A power connector has to stand on a servo motor's body, with room beneath it for four stiff 2 mm² leads. The body offers a bare flat 45 mm wide, 64 mm above the shaft axis, with a 20 mm lead hole whose grommet has a 23 mm rim 2 mm high, and blind M3 threads on a 27 mm square round it. The connector has a 35 mm square flange with holes on the same square, and a 25 mm barrel whose solder cups reach 12 mm below its seat; it stands 22.2 mm above that seat and must end within 120 mm of the axis. Spray must stay out, the connector's shell must be earthed to the body, and 20,000 are built a year.

The solder cups hang 12 mm below the connector's seat and the grommet rises 2 mm from the body. A height of 18.5 mm leaves about 5 mm between them for the leads to spread, and the connector still ends well below 120 mm.

The piece is die-cast in A380, with its bore and screw holes cast in. The bore tapers from 27 mm at the top to 25 mm at the foot, so it clears both barrel and grommet rim. Only the two end faces and a ring groove are milled.

Four long M3 screws clamp connector and pedestal together to the body. The groove takes a 28 x 1.5 mm O-ring and is 1.2 mm deep, so the ring is squeezed by 20% while bare metal still meets bare metal and earths the pedestal. The connector's shell sits on rubber and is earthed through the screws; as these carry thread locker, the resistance of that path is to be tested. The screw holes pass outside the ring. The foot is 43 mm long and 5 mm high.

CAD program (FreeCAD, mm):

```python
"""Pedestal. z = 0 is its foot's face, on the body's flat 64 mm above the shaft axis; z points away from the body and x along the shaft."""

import math
import FreeCAD as App
import Part
from FreeCAD import Vector

STOCK = 0.5  # on the machined faces of castings
DRAFT = 1
CORE_DRAFT = 2
CAST_FILLET = 0.8
CLEAR = {3: 3.4, 4: 4.5, 5: 5.5, 6: 6.6}
GROOVE_W = 2
SHELL_18 = (28.6, 35, 27, 25)
SHELL_SCREW = 3
PEDESTAL_W, PEDESTAL_H, PEDESTAL_CORNER, FOOT_L, FOOT_H = 38, 18.5, 2.5, 43, 5
PEDESTAL_BORE = 27
FOOT_RING_BORE, FOOT_GROOVE_DEPTH = 28, 1.2


def lean(length, angle=DRAFT):
    return length * math.tan(math.radians(angle))


def square_of(spacing):
    return [(x * spacing / 2, y * spacing / 2) for x, y in ((1, 1), (-1, 1), (-1, -1), (1, -1))]


def rounded_rectangle(length, width, corner, z):
    x, y = length / 2 - corner, width / 2 - corner
    centres = [Vector(x, y, z), Vector(-x, y, z), Vector(-x, -y, z), Vector(x, -y, z)]
    edges = []
    for i, centre in enumerate(centres):
        angle = math.radians(90 * (i + 1))
        out = Vector(corner * math.cos(angle), corner * math.sin(angle), 0)
        edges.append(Part.makeCircle(corner, centre, Vector(0, 0, 1), 90 * i, 90 * (i + 1)))
        edges.append(Part.makeLine(centre + out, centres[(i + 1) % 4] + out))
    return Part.Wire(edges)


def drafted_block(length, width, top):
    """A block from the stock under the foot up to top, with drafted sides and a rounded top rim."""
    inset = lean(top + STOCK)
    block = Part.makeLoft([
        rounded_rectangle(length, width, PEDESTAL_CORNER, -STOCK),
        rounded_rectangle(length - 2 * inset, width - 2 * inset, PEDESTAL_CORNER - inset, top),
    ], True, True)
    rim = [e for e in block.Edges if e.CenterOfMass.z > top - 0.01]
    return block.makeFillet(2 * CAST_FILLET, rim)


def cored_hole(x, y, d, taper):
    """A hole of diameter d at the top of the casting, narrowing toward the foot."""
    depth = PEDESTAL_H + 2 * STOCK
    return Part.makeCone(d / 2, d / 2 - lean(depth, taper), depth, Vector(x, y, PEDESTAL_H + STOCK), Vector(0, 0, -1))


def annulus(outside, bore, height):
    return Part.makeCylinder(outside / 2, height).cut(Part.makeCylinder(bore / 2, height))


def pedestal_casting():
    foot = drafted_block(FOOT_L, PEDESTAL_W, FOOT_H)
    column = drafted_block(PEDESTAL_W, PEDESTAL_W, PEDESTAL_H + STOCK)
    casting = foot.fuse(column).removeSplitter()
    casting = casting.cut(cored_hole(0, 0, PEDESTAL_BORE, 1.5 * CORE_DRAFT))
    screw_d = CLEAR[SHELL_SCREW] + 2 * lean(PEDESTAL_H, CORE_DRAFT)
    for x, y in square_of(SHELL_18[2]):
        casting = casting.cut(cored_hole(x, y, screw_d, CORE_DRAFT))
    return casting


machined = Part.makeBox(2 * FOOT_L, 2 * FOOT_L, PEDESTAL_H, Vector(-FOOT_L, -FOOT_L, 0))
pedestal = pedestal_casting().common(machined)
pedestal = pedestal.cut(annulus(FOOT_RING_BORE + 2 * GROOVE_W, FOOT_RING_BORE, FOOT_GROOVE_DEPTH))

result = pedestal.removeSplitter()
Part.show(result)
```
